A steel shaker cup hangs on a robot and is taken off by hand for washing. This part stays on the cup and carries it.

- Datum: the cup's axis and the underside of its base; mm.
- The cup is stainless 304 with a 0.8 wall. Its outside radius is 40.2 at height 74 and 42.0 at height 114.
- The holder on the robot has two 4 mm dowels at heights 80 and 108, 48 from the axis. They lie crosswise and stand out 7. An M5 thumb screw sits midway between them.
- The robot's box has its front face 53 from the axis, and must not be rubbed.
- Saddles that spread the load over the wall are welded to its upper and lower ends.
- Load: cup and drink, 1.2 kg, shaken at 2 g, while the lid is pressed down onto the rim with 32 N.
- Dishwasher; 3,000 a year.

It has to be welded to a stainless cup and go through a dishwasher, so it is 304 as well. A flat piece does the job: laser cut from 8 mm plate, with its holes drilled and reamed.

The plate stands on edge between cup and box, 40 mm tall. Its inner edge slopes from 40.2 to 42.0 mm from the axis and so follows the cup's taper. Its outer edge stops 52.5 mm out, 0.5 mm short of the box. Left sharp by the laser, the edges and corners on that side could cut the hand that washes the cup, so they are chamfered by 0.5 mm before the plate is welded on.

8 mm of thickness covers the dowels' 7 mm. Their holes are 4.1 mm, so the cup slides on by hand, and the screw's is 5.5 mm. The load is 1.2 × 19.6 = 24 N from shaking and 32 N from the lid, together 56 N, 48 mm from the dowels. With the dowels 28 mm apart that is 56 × 48 / 28 = 96 N on each, which the plate hardly notices.

The part in OpenSCAD (millimetres):

```openscad
// Cup bracket, drawn flat: x is the height above the cup's base less 64, and the cup's axis lies along x at y = 130, z = 4.

$fn = 96;

CLEAR = 5.5;  // clearance hole for the M5 thumbscrew
BOX_Z = [6, 74];
FRONT_THICK = 3;
CUP_Z = 130;
CUP_X = [-64, 108];
CUP_ROWS = [[35, 0], [35.3, 14], [40, 70], [42.5, 125], [43, 172]];  // radius, height
BRACKET_X = [10, 50];
BRACKET_THICK = 8;
BRACKET_GAP = 0.5;
BRACKET_SCREW = 30;
BRACKET_DOWELS = [16, 44];
CUP_DOWEL = [4, 16];
HOLDER = 10;
CHAMFER = 0.5;
eps = 0.01;

HOLDER_Z = BOX_Z[1] + FRONT_THICK + HOLDER / 2;
back = BOX_Z[1] + FRONT_THICK + BRACKET_GAP;

function cup_r(height) = lookup(height, [for (row = CUP_ROWS) [row[1], row[0]]]);

function cup_side(x) = [x, CUP_Z - cup_r(x - CUP_X[0])];

module drill(d, depth) {
    translate([0, 0, -eps])
        cylinder(d = d, h = depth + 2 * eps);
}

module bracket_body() {
    // the outer edges, which meet the hand that washes the cup
    hull() {
        linear_extrude(BRACKET_THICK)
            polygon([
                [BRACKET_X[0], back + CHAMFER],
                [BRACKET_X[1], back + CHAMFER],
                cup_side(BRACKET_X[1]),
                cup_side(BRACKET_X[0])
            ]);
        translate([BRACKET_X[0] + CHAMFER, back, CHAMFER])
            cube([
                BRACKET_X[1] - BRACKET_X[0] - 2 * CHAMFER,
                CHAMFER,
                BRACKET_THICK - 2 * CHAMFER
            ]);
    }
}

difference() {
    bracket_body();
    for (x = BRACKET_DOWELS)
        translate([x, HOLDER_Z, 0])
            drill(CUP_DOWEL[0] + 0.1, BRACKET_THICK);
    translate([BRACKET_SCREW, HOLDER_Z, 0])
        drill(CLEAR, BRACKET_THICK);
}
```
